Cover for the mounting of a satellite's relay antenna. It hides a metal pedestal from sun and stray light and carries no load but its own weight. One is made each year.

- The pedestal is 88 mm in diameter, with a flange 106 mm across and 10 mm thick at its lower end. It is pushed up through the cover from below.
- The antenna's ground plate closes the bottom. It has holes for 2.9 mm tapping screws at (±63, ±30) mm from the axis, and is 3 mm thick.
- The satellite's belly cover lies 127 mm above the plate and must not be touched.
- Around it there is free room of 170 x 150 mm, except that a seam strip under the belly cover begins 67 mm from the axis on the +x side and hangs 4 mm down with its screws.
- Air inside must escape during the climb.
- Launch vibration, then vacuum and sun.

A hollow, tapered box with an inward foot would need a split mould, which one part a year never repays. It is printed in PA12 powder, where the undercut costs nothing, and painted.

The outside tapers from 150 x 130 mm at the foot to 110 x 120 mm at the top, with 6 mm rounded edges. At 124 mm high it stays 3 mm below the belly cover at workshop temperature. If the sun warms everything by 40 K, the PA12 grows up by 0.55 mm and the polycarbonate belly cover, held 260 mm higher, grows down by 0.73 mm, while the aluminium that carries the plate lowers it by only 0.38 mm. That takes 0.9 mm of the gap, and a print of this height may be 0.4 mm too tall, so at least 1.7 mm is left. A cover as high as the pedestal, 126 mm, would start with a gap of only 1 mm, and the two could touch. The price is that the pedestal's last 2 mm stand above the roof, but at least 11 mm in from its edge, where only light within about 10 degrees of level reaches them. Walls are 3.4 to 5.5 mm thick, enough for a shell that carries only itself.

The foot is 8 mm thick, to give the tapping screws 6.5 mm of grip in 2.2 mm pilot holes. Its 108 mm square opening lets the pedestal's flange in, and a 90 mm hole in the 3 mm roof clears the body by 1 mm. Loose powder leaves by the same openings. The plate then closes the lower one, and trapped air leaves by the 1 mm gap round the body, which has an area of 280 mm².

CAD program (build123d, mm):

```python
"""Relay boot."""

from build123d import *

PILOT = 2.2
PEDESTAL_Z = 400
RELAY_Z = 270
RELAY_PLATE_T = 3
BOOT_TOP = (110, 120)
BOOT_FOOT = (150, 130)
BOOT_SCREWS = (126, 60)
RELAY_TOP = PEDESTAL_Z - 1
PEDESTAL_H = RELAY_TOP - RELAY_Z - RELAY_PLATE_T
BOOT_H = PEDESTAL_H - 2  # leaves 3 under the belly cover, which comes down in the sun as the boot grows up
PEDESTAL_ROOF_T = 8
PEDESTAL_FLANGE_T = 10
PEDESTAL = [(40, 0), (53, 0), (53, PEDESTAL_FLANGE_T), (44, PEDESTAL_FLANGE_T), (44, PEDESTAL_H), (21, PEDESTAL_H), (21, PEDESTAL_H - PEDESTAL_ROOF_T), (40, PEDESTAL_H - PEDESTAL_ROOF_T)]
UP = (Align.CENTER, Align.CENTER, Align.MIN)
CUT = Mode.SUBTRACT


def corners(w, h, centre=(0, 0)):
    return [(centre[0] + i * w / 2, centre[1] + j * h / 2) for i in (-1, 1) for j in (-1, 1)]


def over(points, z=0):
    """Places for holes at height z, with their axes along +z."""
    return [Pos(x, y, z) for x, y in points]


def outline(points, on=Plane.XY):
    """A polygon; a third number rounds that corner."""
    with BuildSketch(on) as sketch:
        Polygon(*[p[:2] for p in points], align=None)
        for p in points:
            if len(p) > 2 and p[2]:
                fillet(sketch.vertices().sort_by_distance((*p[:2], 0))[0], p[2])
    return sketch.sketch


def frustum(base, top):
    """The flat-sided solid between two polygons in space."""
    sides = [[base[i - 1], base[i], top[i], top[i - 1]] for i in range(len(base))]
    return Solid(Shell([Face(Wire.make_polygon(points)) for points in (base, top, *sides)]))


def rectangle_at(x0, x1, y0, y1, z):
    return [(x0, y0, z), (x1, y0, z), (x1, y1, z), (x0, y1, z)]


def plate(sketch, t, way=(0, 0, 1), mode=Mode.ADD):
    extrude(sketch, amount=t, dir=way, mode=mode)


def block(x0, x1, y0, y1, z0, z1, r=0, mode=Mode.ADD):
    plate(outline([(x, y, r) for x, y, _ in rectangle_at(x0, x1, y0, y1, 0)], Plane.XY.offset(z0)), z1 - z0, mode=mode)


def slab(w, l, z0, z1, r=0, at=(0, 0), mode=Mode.ADD):
    block(at[0] - w / 2, at[0] + w / 2, at[1] - l / 2, at[1] + l / 2, z0, z1, r, mode)


def rounds(places, d, z0, z1, mode=Mode.ADD):
    with Locations(*[place * Pos(0, 0, z0) for place in places]):
        Cylinder(d / 2, z1 - z0, align=UP, mode=mode)


def bore(d, z0, z1, at=(0, 0)):
    rounds(over([at]), d, z0, z1, CUT)


def holes(places, d, z0, z1):
    rounds(places, d, z0, z1, CUT)


def boot(wall, z0, z1):
    return frustum(*[rectangle_at(wall - w / 2, w / 2 - wall, wall - l / 2, l / 2 - wall, z) for (w, l), z in ((BOOT_FOOT, z0), (BOOT_TOP, z1))])

with BuildPart() as fairing:
    add(boot(0, 0, BOOT_H))
    fillet([e for e in fairing.edges() if 1 < e.center().Z < BOOT_H - 1], 6)
    add(boot(5, 8, BOOT_H - 3), mode=CUT)
    slab(2 * PEDESTAL[1][0] + 2, 2 * PEDESTAL[1][0] + 2, 0, 8, 8, mode=CUT)
    bore(2 * PEDESTAL[3][0] + 2, 0, BOOT_H)
    holes(over(corners(*BOOT_SCREWS)), PILOT, 0, 8)

result = fairing.part
```
